- A buoyancy block for a submersible that dives to 250 m. One shape is to serve in two places.
- Under the deck, one on each side: between a cable channel and a tank wall, 237 mm apart; 594 mm long from the tower's aft side to a bulkhead; at least 100 mm down to the hull. Here it also stiffens the deck under people's feet.
- In each ballast tank, five: against the flat side wall, 420 mm high and 1,328 mm long, two in a row and up to three deep, within 250 mm.
- Each should lift at least 7 kg in sea water.
- Always wet.
- 24 a year.

The space under the deck is the tighter of the two, so it sets the plan: 231 × 591 mm, which leaves 3 mm at each side and at the bulkhead for glue and for uneven welds. Two of these in a row take 1,182 mm and fit the tank as well.

The thickness is 80 mm. Three layers make 240 mm, inside the tank's 250, and under the deck the block stays clear of the hull.

The material is rigid closed-cell PVC foam of 250 kg/m³, rated for 300 m; a softer foam would be crushed at depth and lose its lift. A block holds 0.231 × 0.591 × 0.08 = 0.0109 m³ and lifts 0.0109 × (1,025 − 250) = 8.5 kg.

It is routed from a slab in one setting, with 10 mm corners. It has no holes, since glue holds it.

The model, in build123d:

```python
"""Deck foam."""

import math
from build123d import *

UP = (0, 0, 1)
TOWER_Y = 865
TOWER_R = 325
TANK_END = 1790
CHANNEL_HALF = 110
TANK_WALL_X = 347
BULKHEAD_T = 6
SLAB = 80


def sin(degrees):
    return math.sin(math.radians(degrees))


def tan(degrees):
    return math.tan(math.radians(degrees))


def drill(holes):
    """Takes the holes, with their drill points, out of the part that is being built."""
    tools = []
    for h in holes:
        r, wide = h.d / 2, (h.tap or h.ream or h.d) / 2
        shoulder = h.depth - 0.3 * h.d
        side = [(wide, h.thread), (r, h.thread), (r, shoulder)] if h.tap else [(wide, shoulder)]
        section = Face(Wire.make_polygon([(x, 0, z) for x, z in [(0, -3), (wide, -3), *side, (0, h.depth)]]))
        tools.append(Plane(h.at, z_dir=h.along) * Solid.revolve(section, 360, Axis.Z))
    if tools:
        add(tools, mode=Mode.SUBTRACT)


def path(points, closed=False):
    """Lines and arcs through points (x, y), or (x, y, radius) where a corner is rounded."""
    spots, turns = [Vector(p[0], p[1]) for p in points], []
    for k, (p, here) in enumerate(zip(points, spots)):
        if len(p) < 3:
            turns.append((here, None, here))
            continue
        back, ahead = (spots[k - 1] - here).normalized(), (spots[(k + 1) % len(spots)] - here).normalized()
        half = back.get_angle(ahead) / 2
        turns.append((here + back * (p[2] / tan(half)), here + (back + ahead).normalized() * (p[2] / sin(half) - p[2]), here + ahead * (p[2] / tan(half))))
    edges = []
    for k, (start, middle, end) in enumerate(turns):
        if middle is not None:
            edges.append(Edge.make_three_point_arc(start, middle, end))
        following = turns[(k + 1) % len(turns)][0]
        if (closed or k + 1 < len(turns)) and (following - end).length > 1e-4:
            edges.append(Edge.make_line(end, following))
    return edges


def outline(*points):
    with BuildSketch() as sketch:
        add(Face(Wire(path(points, closed=True))))
    return sketch.sketch


def oblong(x0, x1, y0, y1, r=0):
    return outline(*[(x, y, r) if r else (x, y) for x, y in ((x0, y0), (x1, y0), (x1, y1), (x0, y1))])


def plate(sketch, thickness, holes=()):
    with BuildPart() as part:
        extrude(sketch, thickness, dir=UP)
        drill(holes)
    return part.part


DECK_FOAM_X = (CHANNEL_HALF + TANK_WALL_X) / 2

half = DECK_FOAM_X - CHANNEL_HALF - 3

result = plate(oblong(-half, half, 0, TANK_END - BULKHEAD_T - 3 - TOWER_Y - TOWER_R, 10), SLAB)
```
